Round the foot of a hospital X-ray table runs a ring of foot-operated bars, and the gap between them and the pedestal needs a lid that keeps out dirt and shoes. Measured from the pedestal's centre and the floor, the pedestal cover is 660 x 360 mm with 25 mm corners. The bars and their corner pieces reach 377 mm lengthwise and 222 mm across, with 46 mm corners, end 61 mm up, the bars themselves 60.5 mm, and must stay free to tip. Four M5 pillars end 62 mm up, at 344 mm lengthwise and 90 mm across to each side. A telescoping cover comes down to 120 mm. The lid is wiped with disinfectant; 80 are needed a year.

The lid is a flat frame, so I cut it from 8 mm ABS sheet on a CNC router, which also sinks the screw holes; a laser would melt and char ABS this thick, and give off poisonous fumes. At 80 a year that needs no tool, and sheet coloured right through needs no paint. The outside follows the bars, 754 x 444 mm with 46 mm corners. The opening is 662 x 362 mm, which leaves 1 mm all round the pedestal cover. That makes the rim 46 mm wide at the ends and 41 mm along the sides.

It rests only on pillars, 1 mm clear of the bars' corner pieces and 1.5 mm clear of the bars. On the four at the ends alone, the long sides would span 688 mm between screws, too far even for sheet 8 mm thick. Even with its ends held stiffly, a side would bend by 10 x 688³ / (192 x 2200 x 1750) = 4.4 mm under the 10 N of a wiping hand, and lie on bars that must stay free. So each long side has five more M5 pillars and countersunk holes, 192 mm across from the centre, at the middle and 163 and 326 mm lengthwise to each side of it, where they stand at the bars' ends, clear of the bars' feet. I ask the base plate's designer for ten more M5 threads at these places, 10 mm deep, for pillars like the four at the ends. Between these pillars 10 N bends the lid by no more than 10 x 163³ / (48 x 2200 x 1750) = 0.2 mm; sheet half as thick could bend eight times as far, onto the bars. A foot set on a long side would still bend it onto the bars. Fourteen countersunk M5 holes put the heads flush, where a cloth does not catch. One closed frame has no joints to trap dirt; it has to be lowered over the pedestal before the upper covers go on.

The model, in OpenSCAD:

```openscad
// Plinth cap.

$fn = 192;

THREAD = 5;
CLEARANCE = 5.5;
SUNK_HEAD = 2.24;  // times the thread's diameter
BASE_HALF = [355, 202];
PLINTH_HALF = [377, 222];
PLINTH_Z = [4, 62];
PLINTH_CAP_T = 8;
KICK_LENGTH = 163;
PEDESTAL_LOWER = [330, 180];  // half length, half width
PEDESTAL_CORNER = 25;
eps = 0.01;

// Two at each end, and five along each long side, at the bars' ends
PLINTH_PILLARS = [
    for (x = [-1, 1] * (BASE_HALF[0] - 11), y = [-90, 90]) [x, y],
    for (k = [-2:2], y = [-1, 1] * (BASE_HALF[1] - 10)) [k * KICK_LENGTH, y]
];

module rounded_rectangle(half, radius) {
    offset(r = radius)
        square(2 * [half[0] - radius, half[1] - radius], center = true);
}

// Clearance hole down from z = 0, countersunk for ISO 10642.
module sunk(thread, clearance, depth) {
    head = SUNK_HEAD * thread / 2;
    hole = clearance / 2;
    translate([0, 0, -depth - eps])
        cylinder(r = hole, h = depth + 2 * eps);
    translate([0, 0, hole - head])
        cylinder(r1 = hole, r2 = head + eps, h = head - hole + eps);
}

module plinth_cap() {
    difference() {
        translate([0, 0, PLINTH_Z[1]])
            linear_extrude(PLINTH_CAP_T)
                difference() {
                    rounded_rectangle(PLINTH_HALF, 46);
                    rounded_rectangle(PEDESTAL_LOWER + [1, 1], PEDESTAL_CORNER);
                }
        for (p = PLINTH_PILLARS)
            translate([p[0], p[1], PLINTH_Z[1] + PLINTH_CAP_T])
                sunk(THREAD, CLEARANCE, PLINTH_CAP_T);
    }
}

plinth_cap();
```
